- Guides a steel gear rack that slides under a ring gear and turns a bending head. Two heads per machine, so 20 a year.
- Datum: x from the head's middle, y from the head plate's face, z from the top of the head's base.
- Rack: 24 wide, centred on y 18, underside at z 14, shoulders at z 34.8. It moves up to 95 mm at 200 mm/s.
- Gear: its teeth come down to z 36 between y 10 and 26.
- Base: ends at y 44 and x ±96. M6 threads at x ±45, y 37.
- A flat keeper strip lies on the guide's outer wall, at z 35, held by the same screws.
- Load in a jam: the rack presses down with 590 N at one end and lifts with 440 N near a screw.
- Lightly oiled, indoors.

This piece is a slideway, so the material comes first. A steel rack runs well on cast iron, which holds oil and doesn't gall. I mill it from solid, so no pattern is needed.

The block fills the base from the head plate to its edge and stops 1 mm short at each end: 190 x 44, and 35 high. Its top stays 1 mm under the gear's teeth. The length matters, because the rack tries to tip in a jam; the longer the guide, the smaller the forces that hold it.

The channel is 24.2 wide, which gives the rack 0.1 a side, and 21 deep, so the shoulders lie 0.2 under the keeper. The floor is 14 thick and sits flat on the base, so the 590 N goes straight down. The inner wall is 5.9. The outer one is 13.9, because the two M6 screws pass through it. Channel and holes are cut in one set-up.

CAD program (build123d, mm):

```python
"""Rack guide.

The station's y is from the middle of the head plate and its z from the table's top: 12 and 19 more than in the brief.
The finished solid has its origin in the middle of its underside, at the brief's x 0, y 22, z 0.
"""

from typing import NamedTuple
from build123d import *

UP = (0, 0, 1)


class Span(NamedTuple):
    """A piece's limits in the frame of its station. Its own origin is the middle of its underside."""
    x: tuple
    y: tuple
    z: tuple

    @property
    def size(self):
        return tuple(high - low for low, high in self)

    @property
    def centre(self):
        return Vector(*((low + high) / 2 for low, high in self))

    @property
    def seat(self):
        return Pos(self.centre.X, self.centre.Y, self.z[0])


class Screws(NamedTuple):
    """A pattern of screws, nuts or pins: where the heads bear, and the way that they face."""
    d: float
    length: float
    spots: list
    way: tuple = UP
    kind: str = "ISO4762"

    def at(self, *frames):
        return self._replace(spots=[(frame * Pos(spot)).position for frame in frames for spot in self.spots], way=turned(frames[0], self.way))


def both(half, middle=0):
    return middle - half, middle + half


def grid(xs, ys, zs):
    return [(x, y, z) for x in xs for y in ys for z in zs]


def turned(frame, way):
    return tuple(round(v, 6) + 0 for v in (frame * Pos(way)).position - frame.position)


CLEARANCE = {3: 3.4, 4: 4.5, 5: 5.5, 6: 6.6, 8: 9, 10: 11}
RACK_OFFSET = 30
BEARING_W = 24
HEAD_BASE = Span(both(96), (-16, 56), (0, 19))
HEAD_PLATE = Span(both(95), both(BEARING_W / 2), (HEAD_BASE.z[1], 208))
GEAR_W = 16
RACK_W, RACK_Z, RACK_PLAY = 24, 33, 0.1
GUIDE = Span(HEAD_PLATE.x, (HEAD_PLATE.y[1], HEAD_BASE.y[1]), (HEAD_BASE.z[1], 54))
KEEPER = Span(GUIDE.x, (RACK_OFFSET + GEAR_W / 2 + 1, GUIDE.y[1]), (GUIDE.z[1], 57))
GUIDE_SCREWS = Screws(6, 50, grid(both(45), (49,), (KEEPER.z[1],)))
FROM_ABOVE = (Align.CENTER, Align.CENTER, Align.MAX)
CUT = Mode.SUBTRACT


def about(span):
    """Sizes of the station, seen from the piece's own origin."""
    return Locations(span.seat.inverse())


def block(span, mode=Mode.ADD):
    with Locations(span.centre):
        Box(*span.size, mode=mode)


def drill(d, spots, way, deep, above=0):
    with Locations(*[Plane(Vector(spot) + Vector(way) * above, z_dir=way) for spot in spots]):
        Cylinder(d / 2, deep + above, align=FROM_ABOVE, mode=CUT)


def clear(*patterns):
    for s in patterns:
        drill(CLEARANCE[s.d], s.spots, s.way, s.length, 1)


with BuildPart() as guide, about(GUIDE):
    block(GUIDE)
    block(Span(GUIDE.x, both(RACK_W / 2 + RACK_PLAY, RACK_OFFSET), (RACK_Z, GUIDE.z[1])), CUT)
    clear(GUIDE_SCREWS)

result = guide.part
```
